- Draws the acetylene supply hose's tail onto its fixed nipple, and must be recognised as the fuel nut by eye and by touch.
- Datum: the nipple's end face, measured away from the manifold.
- Nipple: M16 × 1.5 left-hand, threaded for 8.5 mm behind the datum.
- Hose tail: 14.1 mm collar whose back face is at 5; behind it a 9.5 mm shank and 9 mm barbs, over which the nut is slipped.
- The union's axis lies 11.5 mm above a flat cover; the oxygen union runs parallel, 27 mm away.
- Tightened to 25 N m with an open spanner; undone often.
- Acetylene at 0.4 bar, outdoors. 500 a year.

The cover allows a radius of 11.5 mm. A 19 mm hexagon measures 21.9 over its corners and turns with half a millimetre to spare.

The spanner has no such room. The head of a 19 mm open spanner is about 40 mm wide and so reaches 20 mm from the axis. From above, its jaw meets the oxygen nut, which has the same hexagon and leaves 27 − 11 = 16 mm; from the side, it meets the cover at 11.5 mm. With the unions 27 mm apart and 11.5 mm up, the nut can't be tightened to 25 N m. No shape of the nut cures that, so I ask the manifold's designer to carry the two supply unions 34 mm apart and 23 mm above the cover, on a foot 11.5 mm taller and with a longer fixing screw. That leaves 34 − 11 = 23 mm beside the oxygen nut and 23 mm above the cover, 3 mm more than the spanner's head takes. The nut fits there unchanged, but it can be tightened properly only on a manifold with these sizes.

I make it from C360 hexagon bar: a brass low enough in copper for acetylene, and the flats need no milling. It is 15 mm long. The thread reaches 7 mm over the nipple, and the 14.5 mm tapping bore goes on beyond the thread, which gives the tap's tip room and clears the tail's collar.

The 3 mm floor has a 9.8 mm hole that passes shank and barbs. At 25 N m the nut pulls about 25/(0.2 × 0.016) = 7.8 kN, which presses on the 81 mm² ring of collar at 97 MPa.

A groove 1.5 mm wide notches all six corners, the usual sign of a left-hand gas nut. It cuts down only to 20 mm diameter, so the flats stay whole for the spanner.

CAD program (FreeCAD, mm):

```python
"""Fuel inlet nut."""

import FreeCAD as App
import Part
from FreeCAD import Vector
from math import cos, radians, sin, sqrt


def sind(angle):
    return sin(radians(angle))


def cosd(angle):
    return cos(radians(angle))


def polar(radius, angle, z=0):
    return Vector(radius * cosd(angle), radius * sind(angle), z)


def half_section(outside, inside):
    """Half the section of a round piece, from rows of (diameter, z)."""
    rows = [*outside, *reversed(inside)]
    points = [Vector(0, d / 2, z) for d, z in rows]
    return Part.Face(Part.makePolygon(points + points[:1]))


def chamfered(d, start, end, size):
    """Rows of a plain diameter with both ends chamfered; a negative size suits a bore."""
    return [(d - 2 * size, start), (d, start + abs(size)), (d, end - abs(size)), (d - 2 * size, end)]


def hexagon(across_flats, z=0):
    points = [polar(across_flats / sqrt(3), 60 * k, z) for k in range(6)]
    return Part.Face(Part.makePolygon(points + points[:1]))


thread = 16
pitch = 1.5
nut_af = 19
nut_foot = -7
floor = 5
nut_top = 8
shank = 9.5


def hex_blank(across_flats, start, end):
    """Rows that chamfer a hexagon's corners at both ends."""
    return chamfered(across_flats * 1.16, start, end, across_flats * 0.08)


def nut_bore(hole):
    core, end = round(thread - pitch + 0.01, 1), floor - 1.6 * pitch
    return [(thread, nut_foot), (thread, end), (core, end), (core, floor), (hole, floor), (hole, nut_top)]


def nut_rows():
    rows = hex_blank(nut_af, nut_foot, nut_top)
    notch = [(rows[1][0], 0), (nut_af + 1, 0), (nut_af + 1, 1.5), (rows[1][0], 1.5)]
    return rows[:2] + notch + rows[2:]


outside = nut_rows()
inside = nut_bore(shank + 0.3)

piece = half_section(outside, inside).revolve(Vector(0, 0, 0), Vector(0, 0, 1), 360)
blank = hexagon(nut_af, nut_foot).extrude(Vector(0, 0, nut_top - nut_foot))

result = piece.common(blank)
Part.show(result)
```
